A toy locomotive has a fixed roof over its tail, which also carries the hinge of the opening lid. In mm: x from the centre, y back from the nose, z above the table.
- Space: y 87 to 142, from the shell's rim at z 76.4 to z 94.4; only fixings may reach lower, inside the shell.
- Lid: ends at y 87; its tongue, 34 wide and 4 in radius, turns on a 2 x 51 rod at y 94, z 90.4. It should open past 100 degrees.
- Shell: ears with front faces at y 90.4 take 2.5 x 8 screws at x ±26, z 80.4. The tail wall has pockets to y 140.6 at x ±10, z 72, for 2 x 6 screws from behind.
- Button: 13.8 across, flange 16.6, at y 114.
- Buzzer: 12 across, 9.5 high, at y 130.5, to be heard outside.
- A carrier under both is held at z 80.4 by 2 x 10 screws at (±8, 122.6).
- Loads: 90 N upward, 70 N on the button.
- 100 a year.

A lift of 90 N just behind the hinge goes mostly into the front screws, about 36 N each. Each passes through a 3 mm pillar under the knuckle, where it bears with 36 / (2.5 × 3) = 4.8 MPa. Two lugs let into the tail wall hold the back.

I print it in PLA, roof down, so the visible face lies on the bed and pillars, posts and lugs grow upward. Extra wall lines make them solid.

The rod enters from the right, is glued in a 2.1 mm bore there, and stops on the floor of the left knuckle's 2.3 mm hole. The notch between the knuckles ends at y 99.6, where the tongue meets it at 109 degrees. The knuckles' top edges are cut back for the lid's swing.

The button's hole is 14.8 mm, so its flange can't follow it out. A 2.4 mm hole lets out the sound above the buzzer's pocket.

The model, in build123d:

```python
"""Rear roof."""

import functools
import math
from build123d import *

SIDES = (-1, 1)
UP, DOWN, AFT, FORE = (0, 0, 1), (0, 0, -1), (0, 1, 0), (0, -1, 0)
CUT = Mode.SUBTRACT
PLAY = 0.2  # between printed faces that are pushed together
LEAD_IN = 0.4
HALF, LENGTH = 32, 142
RIM_Z = 76.4
ROOF_Z = 94.4
CREASE_X, SWEEP, TAIL_R = 25.8, 12, 3  # the flat nose ends in a crease and sweeps into the flank
WALL = 2.4
INNER_X, INNER_Y = HALF - WALL, LENGTH - WALL
CEILING_Z = ROOF_Z - WALL
SEAM_Y = 87
LONG = (2, 10, 3.8, 1.66)
SMALL_PILOT = 1.6
SMALL_BOSS = 5
LARGE_CLEAR = 2.9
BROW_BACK = 2.3
TOP_HALF, TOP_CREASE_X, TOP_Y, TOP_SWEEP, EDGE_R = 29.2, 25.4, (7.4, 140), 6, 1.2
SILL_Y = 9.4
HINGE_Y, HINGE_R, TONGUE_HALF, HINGE_GAP = 94, 4, 17, 0.4
HINGE_Z, NOTCH_Y, KNUCKLE_Y = ROOF_Z - HINGE_R, 99.6, 90.5
PIN_L = 51
PIN_BORE = 2.3
PIN_SEAT = 2.1
EAR_X = (23.6, 28.2)
EAR_Y = (90.4, 96)
EAR_SCREW = (26, 80.4)
LUG_X, LUG_W, LUG_L, LUG_Z, LUG_IN = 10, 5.6, 5, 72, 1  # roof lugs, let into the tail wall
BUTTON_Y = 114
BUTTON_HOLE = 14.8
BUZZER_Y = 130.5
SOUND_D = 2.4
BUZZER_D = 12
BUZZER_POCKET, CARRIER_T, CARRIER_SCREWS = 4, 4, [(s * 8, 122.6) for s in SIDES]


def slab(x, y, z, mode=Mode.ADD):
    """A block between two places on each axis."""
    with Locations((sum(x) / 2, sum(y) / 2, sum(z) / 2)):
        Box(abs(x[1] - x[0]), abs(y[1] - y[0]), abs(z[1] - z[0]), mode=mode)


def peg(d, at, way, length, mode=Mode.ADD):
    """A cylinder from a point along a direction."""
    with Locations(Plane(origin=at, z_dir=way)):
        Cylinder(d / 2, length, align=(Align.CENTER, Align.CENTER, Align.MIN), mode=mode)


def bore(d, at, way, depth, lead_in=LEAD_IN):
    """A hole with a chamfered mouth."""
    peg(d, at, way, depth, CUT)
    with Locations(Plane(origin=at, z_dir=way)):
        Cone(d / 2 + lead_in, d / 2, lead_in, align=(Align.CENTER, Align.CENTER, Align.MIN), mode=CUT)


def outline(plane, points, r=0, corners=None):
    """A polygon on a plane, with all or some corners rounded."""
    with BuildSketch() as sketch:
        with BuildLine():
            Polyline(*points, close=True)
        make_face()
        if r:
            fillet([v for v in sketch.vertices() if any(math.dist((v.X, v.Y), p) < 1e-6 for p in corners or points)], r)
    return plane * sketch.sketch


def plan(z, half=HALF, crease=CREASE_X, nose=0, sweep=SWEEP, tail=LENGTH, r=TAIL_R):
    """The body's outline at one height."""
    with BuildSketch(Plane.XY.offset(z)) as sketch:
        with BuildLine():
            Line((-crease, nose), (crease, nose))
            for s in SIDES:
                TangentArc((s * half, nose + sweep), (s * crease, nose), tangent=(0, -1))
                Line((s * half, nose + sweep), (s * half, tail - r))
                TangentArc((s * half, tail - r), (s * (half - r), tail), tangent=(0, 1))
            Line((r - half, tail), (half - r, tail))
        make_face()
    return sketch.sketch


def along(x):
    """The plane with y and z as its axes."""
    return Plane.YZ.offset(x)


@functools.cache
def cab():
    """The green band in one, before it is split into lid and rear roof."""
    lean = (HALF - TOP_HALF) / (ROOF_Z - RIM_Z) * WALL
    with BuildPart() as part:
        loft([plan(RIM_Z, nose=BROW_BACK), plan(ROOF_Z, TOP_HALF, TOP_CREASE_X, TOP_Y[0], TOP_SWEEP, TOP_Y[1])], ruled=True)
        fillet(part.edges().group_by(Axis.Z)[-1], EDGE_R)
        lower = plan(RIM_Z, INNER_X, CREASE_X, SILL_Y, TOP_SWEEP, INNER_Y, TAIL_R - WALL)
        upper = plan(CEILING_Z, TOP_HALF + lean - WALL, CREASE_X - WALL, SILL_Y, TOP_SWEEP, TOP_Y[1] + lean - WALL, TAIL_R - WALL)
        loft([lower, upper], ruled=True, mode=CUT)
    return part.part


front, notch = SEAM_Y + HINGE_GAP, TONGUE_HALF + HINGE_GAP
with BuildPart() as part:
    add(cab())
    slab((-HALF, HALF), (0, front), (RIM_Z, ROOF_Z), CUT)
    # Knuckles, relieved at the top for the lid's swing
    slab((WALL / 2 - TOP_HALF, TOP_HALF - WALL / 2), (front, NOTCH_Y + WALL), (ROOF_Z - 2 * HINGE_R, CEILING_Z))
    slab((-notch, notch), (front, NOTCH_Y), (RIM_Z, ROOF_Z), CUT)
    extrude(outline(along(0), [(front, HINGE_Z + 1), (KNUCKLE_Y, ROOF_Z), (front, ROOF_Z)]), HALF, both=True, mode=CUT)
    # Button hole; sound hole with the buzzer's pocket under it
    peg(BUTTON_HOLE, (0, BUTTON_Y, ROOF_Z), DOWN, WALL, CUT)
    peg(BUZZER_D + 2.8, (0, BUZZER_Y, CEILING_Z), DOWN, BUZZER_POCKET)
    slab((-LUG_X, LUG_X), (BUZZER_Y, TOP_Y[1] - 1), (CEILING_Z - BUZZER_POCKET, CEILING_Z))
    bore(BUZZER_D + 2 * PLAY, (0, BUZZER_Y, CEILING_Z - BUZZER_POCKET), UP, BUZZER_POCKET, 0.3)
    peg(SOUND_D, (0, BUZZER_Y, ROOF_Z), DOWN, WALL, CUT)
    for x, y in CARRIER_SCREWS:
        peg(SMALL_BOSS, (x, y, RIM_Z + CARRIER_T), UP, CEILING_Z - RIM_Z - CARRIER_T)
        bore(SMALL_PILOT, (x, y, RIM_Z + CARRIER_T), UP, LONG[1] - CARRIER_T + 1)
    for s in SIDES:
        # Pillar under the knuckle, screwed to the shell's ear, and lug for a screw through the shell's tail wall
        slab((s * EAR_X[0], s * INNER_X), (front, EAR_Y[0]), (RIM_Z, HINGE_Z))
        peg(LARGE_CLEAR, (s * EAR_SCREW[0], front, EAR_SCREW[1]), AFT, EAR_Y[0] - front, CUT)
        back = INNER_Y + LUG_IN
        lug = [(INNER_Y - LUG_L, CEILING_Z), (INNER_Y - LUG_L, LUG_Z - LUG_W / 2), (back, LUG_Z - LUG_W / 2), (back, RIM_Z), (TOP_Y[1] - 1, CEILING_Z)]
        extrude(outline(along(s * LUG_X), lug), LUG_W / 2, both=True)
        bore(SMALL_PILOT, (s * LUG_X, back, LUG_Z), FORE, LUG_L + LUG_IN)
    # The hinge rod is glued in the right knuckle, and stops on the floor of the left one's hole
    bore(PIN_BORE, (-notch, HINGE_Y, HINGE_Z), (-1, 0, 0), PIN_L / 2 - notch)
    peg(PIN_SEAT, (notch, HINGE_Y, HINGE_Z), (1, 0, 0), HALF, CUT)
    peg(PIN_BORE, (PIN_L / 2, HINGE_Y, HINGE_Z), (1, 0, 0), HALF, CUT)

result = part.part
```
